Where the cable harness enters the lower arm and the elbow of our welding robot, the casting has a core window that is far larger than the harness. Please design the plate that closes it and holds the cable grommet.

From the window's centre: the window is 44 × 32 with 15 mm corners, in a milled pad of 73 × 45 with 13.5 mm corners. The pad has metal for M4 threads on its long centre line. A 1 mm rubber gasket lies between. The split grommet is bought: it snaps into a 24 mm hole in 3 mm sheet and has a 30 mm flange. The harness's plugs go through the bare hole first, one at a time.

The only load is the tug of a moving cable. Spatter and dust outside, IP54. 1,000 a year, two to a robot.

The grommet settles two sizes at once: 3 mm sheet and a 24 mm hole in the middle. Steel S235 takes spatter and is cheap to cut, and a laser makes the whole plate flat in one pass. Paint finishes it.

The outline is 70 × 42 with 12 mm corners, 1.5 mm inside the pad all round, so cast edges don't show a step. It overlaps the window by 5 mm along the long sides and 13 mm at the ends, which is the gasket's land.

Two M4 screws are enough for so small a plate. They sit at ±28.5 on the long centre line, in 4.5 mm holes. This is the middle of the end land: 4.25 mm of steel remains outside each hole, and the same distance separates it from the window. The screw heads stay clear of the grommet's 30 mm flange.

The part in CadQuery (millimetres):

```python
"""Entry plate."""

import cadquery as cq

ENTRY_PLATE = (70, 42)
ENTRY_PITCH = 57
GROMMET_D = 24

t = 3

result = (
    cq.Workplane("XY")
    .rect(*ENTRY_PLATE)
    .extrude(t)
    .edges("|Z")
    .fillet(12)
    .cut(cq.Workplane("XY").rarray(ENTRY_PITCH, 1, 2, 1).circle(4.5 / 2).extrude(t))
    .cut(cq.Workplane("XY").circle(GROMMET_D / 2).extrude(t))
)
```
